Fuel goes into a mower's tank through this part, and a bought cap closes it.

- The tank is a steel cylinder of 170 mm diameter, lying flat, with a 1.5 mm wall. Its top has an upright opening, 52.2 mm across, centred over the axis. The joint is a fuel-tight weld.
- The cap has an M48 × 2 female thread. It seals on the rim, and its skirt reaches 16 mm below.
- The rim must be at least 45 mm above the tank's crown, so that a gloved hand can get round the cap.
- Filling by pump nozzle or can spout, up to 30 mm thick.
- The cap is turned by hand several times a day, and nozzles knock against the rim.
- Petrol, rain, vibration. 200 a year.

The opening and the cap set two diameters, 52 mm at the tank and M48 × 2 at the rim, so I turn the part from thick S235 tube, which welds readily to the tank.

It is 60 mm long. With the rim 50 mm above the crown, 10 mm go into the tank. The cylinder falls away by about 4 mm at the neck's sides, so the lower end still passes right through the wall everywhere, and the weld runs on full metal.

The reduced end is 22 mm long: 18 mm of thread for the cap's 16 mm skirt, and 4 mm for the tool to run out. A 1.5 mm chamfer helps the cap to start.

The 40 mm bore passes a 30 mm spout with room for air to escape. It leaves 2.8 mm of wall under the thread's root, enough for nozzle knocks, and 6 mm at the weld.

The model, in CadQuery:

```python
"""Tank neck."""

import cadquery as cq

NECK_D = 52
NECK_THREAD = 48
NECK_BORE = 40

NECK_L, NECK_THREAD_L = 60, 18
BODY_L = NECK_L - NECK_THREAD_L - 4

inner_edge = cq.selectors.RadiusNthSelector(0)

result = (
    cq.Workplane("XY", origin=(0, 0, -NECK_L))
    .circle(NECK_D / 2)
    .extrude(BODY_L)
    .edges("%CIRCLE")
    .chamfer(0.5)
    # threaded end
    .faces(">Z")
    .workplane()
    .circle(NECK_THREAD / 2)
    .extrude(NECK_THREAD_L + 4)
    .faces(">Z")
    .edges()
    .chamfer(1.5)
    # bore
    .faces(">Z")
    .workplane()
    .hole(NECK_BORE)
    .faces("<Z")
    .edges(inner_edge)
    .chamfer(0.5)
    .faces(">Z")
    .edges(inner_edge)
    .chamfer(0.4)
)
```
